Two identical jaws face each other and grip a split soldering electrode, each feeding one half with pulses of 300 A for 20 ms; the two must never touch. Measured from the electrode's axis and down from the insulating slider that carries the jaws, the slider has an M4 thread 13 mm out, and the supply cable's lug needs an M5 screw 27.5 mm out. The electrode is 3 mm in diameter and 2.4 mm over its flats; its upper end must stop 27 mm down, and at least 15 mm of its tip, which ends 57 mm down, must stay free. Round shanks of 3.0 to 3.2 mm must fit too. A key reaches the outer side of each jaw 33 mm down and 7 mm beside the axis. The tip presses with up to 20 N; 80 jaws a year.

The jaw is conductor, clamp and height stop in one, so it is milled from copper.

Its face stands 0.5 mm off the axis, which keeps 1 mm between the pair. A groove 2.9 mm wide and 0.7 mm deep takes one flat of the electrode and fixes its direction. A cross cut leaves a straight shoulder at 27 mm as the depth stop.

Cross screws squeeze the two noses together. Each nose has a 4.5 mm hole for an insulating bush and an M3 thread, 7 mm to either side, so a turned copy matches. A leg as thick as the 8 mm nose would hardly bend. The waist is 3 mm, which makes it (8/3)³ = 19 times softer, and still leaves 30 mm² for the current. Its corners have 3.5 mm radii.

The mounting hole is 4.8 mm for M4. Each jaw can move out 0.4 mm, just enough for a 3.2 mm round shank.

The model, in FreeCAD:

```python
"""Electrode jaw. Its waist lets the nose open and shut under the cross screws; the pocket takes one flat of the 3.0 x 30 electrode, and its end is the depth stop.

The electrode's axis is x = y = 0; z = 0 is the jaw's lower end, 40 below the slider, and z points up.
TIP_Z, SLIDER_ZS, JAW_Z and the second value of JAW_CLAMP are heights above the machine's floor."""

import FreeCAD as App
import Part
from FreeCAD import Vector

TIP_Z = 828
SLIDER_ZS = (885, 935)
JAW_Z, JAW_GAP, JAW_X, JAW_W, JAW_WING, JAW_SCREW_X, JAW_CLAMP, JAW_LUG_X = 845, 0.5, 8.5, 22, 35, 13, (7, 852), 27.5
JAW_NOSE = 17
JAW_WAIST = 3
JAW_TOP = 8
JAW_WING_W = 10
BUSH_D = 4.5
JAW_HOLE = 4.8  # ISO 273 coarse, so that the jaws part for round shanks of 3.0 to 3.2
ELECTRODE_D = 3
ELECTRODE_L = 30
ELECTRODE_FLATS = 2.4

height, (clamp_y, clamp_z), waist, seat = SLIDER_ZS[0] - JAW_Z, JAW_CLAMP, JAW_GAP + JAW_WAIST, TIP_Z + ELECTRODE_L - JAW_Z

side = [
    (JAW_GAP, 0), (JAW_X, 0), (JAW_X, JAW_NOSE), (waist, JAW_NOSE),
    (waist, height - JAW_TOP), (JAW_WING, height - JAW_TOP), (JAW_WING, height), (JAW_GAP, height),
]
outline = Part.makePolygon([Vector(x, -JAW_WING_W / 2, z) for x, z in side + side[:1]])
jaw = Part.Face(outline).extrude(Vector(0, JAW_WING_W, 0))
# the two corners of the waist, which run across the jaw
corners = [e for e in jaw.Edges if abs(e.CenterOfMass.x - waist) < 0.01 and abs(e.CenterOfMass.y) < 0.01]
jaw = jaw.makeFillet(3.5, corners)

nose = Part.makeBox(JAW_X - JAW_GAP, JAW_W, JAW_NOSE, Vector(JAW_GAP, -JAW_W / 2, 0))
jaw = jaw.fuse(nose).removeSplitter()

# the cutter runs out sideways, and leaves the stop straight
half = (ELECTRODE_D - 0.1) / 2
run = (8 - ELECTRODE_D) / 2
low, middle = seat - ELECTRODE_D, seat - ELECTRODE_D / 2
pocket = Part.Wire([
    Part.makePolygon([Vector(0, run, low), Vector(0, half, low), Vector(0, half, -1),
                      Vector(0, -half, -1), Vector(0, -half, low), Vector(0, -run, low)]),
    Part.Arc(Vector(0, -run, low), Vector(0, -4, middle), Vector(0, -run, seat)).toShape(),
    Part.makeLine(Vector(0, -run, seat), Vector(0, run, seat)),
    Part.Arc(Vector(0, run, seat), Vector(0, 4, middle), Vector(0, run, low)).toShape(),
])
jaw = jaw.cut(Part.Face(pocket).extrude(Vector(ELECTRODE_FLATS / 2, 0, 0)))

for hole in (
    Part.makeCylinder(BUSH_D / 2, JAW_X, Vector(0, -clamp_y, clamp_z - JAW_Z), Vector(1, 0, 0)),
    Part.makeCylinder(3 / 2, JAW_X, Vector(0, clamp_y, clamp_z - JAW_Z), Vector(1, 0, 0)),
    Part.makeCylinder(JAW_HOLE / 2, JAW_TOP, Vector(JAW_SCREW_X, 0, height - JAW_TOP)),
    Part.makeCylinder(5 / 2, JAW_TOP, Vector(JAW_LUG_X, 0, height - JAW_TOP)),
):
    jaw = jaw.cut(hole)

result = jaw
Part.show(result)
```
